Two of these join the end plates of a deck stand for a 34 kg underwater vehicle, and stop it tipping backwards when the vehicle's nose is off. Zero is the inner face of the front plate; the aft plate's inner face is at 575 mm. Both plates have inward feet 4 mm thick, with 5.5 mm holes at 38 and 70 mm, and at 505 and 537 mm. The aft plate has an opening 26 mm wide and 25.5 mm high above its foot, so the part can pass through. A rubber foot 20 mm across goes under its aft end, centred at least 800 mm from zero. Assume that this foot can take half the vehicle's weight, 170 N. The stand is used on wet, salty decks and carried by hand. Make 60 a year.

This is a beam with a long overhang, so a hollow section suits it. Square 6063-T6 tube of 25 × 25 × 2 mm passes the plate's opening and is bought as stock. It is sawn to 815 mm and starts 10 mm behind the front plate. The aft end is then at 825 mm, and the rubber foot sits at 813.

The 170 N bend it most at the last bolt, 276 mm ahead of the foot, with 47 N·m. With the holes taken off, the section there has a modulus of about 810 mm³, so the stress is 58 MPa, far below yield.

Four bolt holes of 5.5 mm match the plates' feet. Above each, the upper wall is opened to 10 mm. The M5 head so passes through and clamps only the lower wall, and the tube is not crushed.

CAD program (FreeCAD, mm):

```python
"""Cradle runner. Its front end is at y = 0, 10 mm behind the brief's zero; y runs aft, and z up from the tube's axis.
Y_SUPPORTS are the inner faces of the two plates, measured from the vehicle's nose."""

import FreeCAD as App
import Part
from FreeCAD import Vector

CLEAR = {2: 2.4, 2.5: 2.9, 3: 3.4, 4: 4.5, 5: 5.5}
SIDES = (-1, 1)

Y_SUPPORTS = (815, 1390)
RUNNER_BOLTS_Y = (38, 70)
RUNNER_W = 25
RUNNER_WALL = 2
RUNNER_ENDS = (Y_SUPPORTS[0] + 10, 1640)
RUNNER_L = RUNNER_ENDS[1] - RUNNER_ENDS[0]
RUNNER_HOLES = [(support - s * y - RUNNER_ENDS[0], d, depth) for s, support in zip(SIDES, Y_SUPPORTS) for y in RUNNER_BOLTS_Y
                for d, depth in ((CLEAR[5], RUNNER_W + 1), (10, RUNNER_WALL + 2))]  # the head passes the upper wall and clamps the lower


def rounded_bar(width, radius):
    """A square bar along y, centred on the tube's axis, with its long edges rounded."""
    bar = Part.makeBox(width, RUNNER_L, width, Vector(-width / 2, 0, -width / 2))
    return bar.makeFillet(radius, [e for e in bar.Edges if e.Length > width + 1])


def drill(shape, holes):
    """Plain holes, down from the top of the tube."""
    tools = [Part.makeCylinder(d / 2, depth, Vector(0, y, RUNNER_W / 2), Vector(0, 0, -1)) for y, d, depth in holes]
    for tool in tools:
        shape = shape.cut(tool)
    return shape


part = rounded_bar(RUNNER_W, 2 * RUNNER_WALL).cut(rounded_bar(RUNNER_W - 2 * RUNNER_WALL, RUNNER_WALL))
part = drill(part, RUNNER_HOLES)

result = part.removeSplitter()
Part.show(result)
```
